To set a stirrup's longer side, the worker pushes the ends of his bars against this upright stop on the shelf of a rebar bender: one 20 mm bar or a stack of thinner ones, up to 8 kg. With the shelf's top and rear edge as datum, the bars lie anywhere from 32 to 55 mm in front of that edge; the stop stands at the end of a sliding steel foot plate, and the foot, 5 mm thick, begins 5 mm behind the face that the bars meet and reaches from the rear edge to 62 mm in front of it. It works among cement dust and scale, and 800 are needed a year.

Bars of all sizes must meet one flat face, wherever they lie in their 23 mm range. A rectangle of 5 mm S235 does this, cut by laser and welded to the end of the foot.

It is 62 mm wide, as wide as the foot, so the weld can run along the whole lower edge. That carries the face, less its broken edge, 6.5 mm past the foremost bar and well behind the rearmost one. It is 64 mm high, which also stops the upper bars of a stack.

The 5 mm thickness fills the space in front of the foot, so the bars touch only the upright and the foot stays behind it. There are no holes: the foot does the clamping. The corners are rounded to 2 mm, since hands and bar ends pass here all day. That alone would leave the long edges round both faces as sharp as the laser cuts them, so these are broken by 0.5 mm, before the stop is welded to its foot. Stop and foot are powder coated as one piece.

CAD program (OpenSCAD, mm):

```openscad
// Length stop. The bar butts against x = 0.
// The shelf's top is z = 0; y runs toward its rear edge, which lies at y = 80.

$fn = 96;

stop_t = 5;
stop_h = 64;
stop_front = 18;
stop_back = 80;
corner_r = 2;
edge_break = 0.5;  // on the long edges round both faces

// A rectangle from the origin with its corners rounded by r.
module rounded_rectangle(size, r) {
    offset(r) offset(delta = -r) square(size);
}

translate([0, stop_front, 0])
    rotate([90, 0, 90])
        hull() {
            translate([0, 0, edge_break])
                linear_extrude(stop_t - 2 * edge_break)
                    rounded_rectangle([stop_back - stop_front, stop_h], corner_r);
            linear_extrude(stop_t)
                offset(delta = -edge_break)
                    rounded_rectangle([stop_back - stop_front, stop_h], corner_r);
        }
```
